On the tail of a servo motor's shaft, this hub carries the ring magnet that tells the drive where the rotor stands.
- Datum: the hub's front face, which rests on the part before it; rearward positive.
- Shaft: 11.98 mm, its plain seat ending at 14 mm. A 4 mm key, its top 7.5 mm from the axis, reaches in to 10 mm. An M10 nut clamps the hub from behind at 10 N m.
- Magnet: ferrite ring 40 × 24 × 3 mm, glued on, six poles on its front face. A flat in its bore, 10.55 mm from the axis, must lie opposite the key. It needs iron behind it.
- A fixed circuit board with a 21 mm hole lies from 5 to 6.6 mm. Its sensors rise to 7.7 mm and want 0.8 to 2.8 mm to the magnet.
- 6,000 rpm, 100 °C; 1,500 a year.

The magnet wants iron at its back, so the hub is steel, and a free-cutting grade suits a small part turned from bar. The keyway is broached right through, the flat is milled, and the hub is zinc plated.

The magnet's face goes at 9.5 mm, which is 1.8 mm from the sensors and in the middle of their range. From there forward the hub is an 18 mm sleeve, which clears the board's hole by 1.5 mm and still has about 1 mm of metal outside the keyway.

Behind the sleeve, a 23.9 mm step centres the magnet with room for glue. A flat on it, 10.5 mm from the axis, sets the poles to the key, so nobody has to aim them. A 40 mm disc, 3 mm thick, backs the whole ring. The hub is 15.5 mm long, 1.5 mm more than the shaft's seat, so the nut bears on the hub.

The model, in CadQuery:

```python
"""Commutation hub. Carries the six-pole ring over the Hall latches, and is its back iron; its flat sets the ring's poles to the keyway."""

import cadquery as cq

LEAD_IN = 0.5
GLUE = 0.05
TAIL_D = 12
TAIL_KEY_W = 4
HUB_KEYWAY_TO = 7.8
COMM_D, COMM_SLEEVE_D, COMM_STEP_D, COMM_STEP_Z, COMM_MAGNET_T, COMM_DISC_T = 40, 18, 24, 9.5, 3, 3
COMM_FLAT = 10.5  # from the axis, opposite the keyway
COMM_L = COMM_STEP_Z + COMM_MAGNET_T + COMM_DISC_T


def turned(points):
    """A solid turned about z from (diameter, z) points."""
    return (
        cq.Workplane("XZ")
        .polyline([(d / 2, z) for d, z in points])
        .close()
        .revolve(360, (0, 0), (0, 1))
    )


def hub_outside():
    step, disc, c = COMM_STEP_D - 2 * GLUE, COMM_STEP_Z + COMM_MAGNET_T, LEAD_IN
    return [(COMM_SLEEVE_D - 2 * c, 0), (COMM_SLEEVE_D, c), (COMM_SLEEVE_D, COMM_STEP_Z), (step - 2 * c, COMM_STEP_Z), (step, COMM_STEP_Z + c), (step, disc),
            (COMM_D, disc), (COMM_D, COMM_L - c), (COMM_D - 2 * c, COMM_L)]


bore = [(TAIL_D, COMM_L), (TAIL_D, LEAD_IN), (TAIL_D + 2 * LEAD_IN, 0)]
keyway = cq.Workplane("XY").box(HUB_KEYWAY_TO, TAIL_KEY_W, COMM_L, centered=(False, True, False))
flat = (
    cq.Workplane("XY")
    .box(COMM_STEP_D, COMM_STEP_D, COMM_MAGNET_T, centered=(False, True, False))
    .translate((-COMM_FLAT - COMM_STEP_D, 0, COMM_STEP_Z))
)

result = turned([*hub_outside(), *bore]).cut(keyway).cut(flat)
```
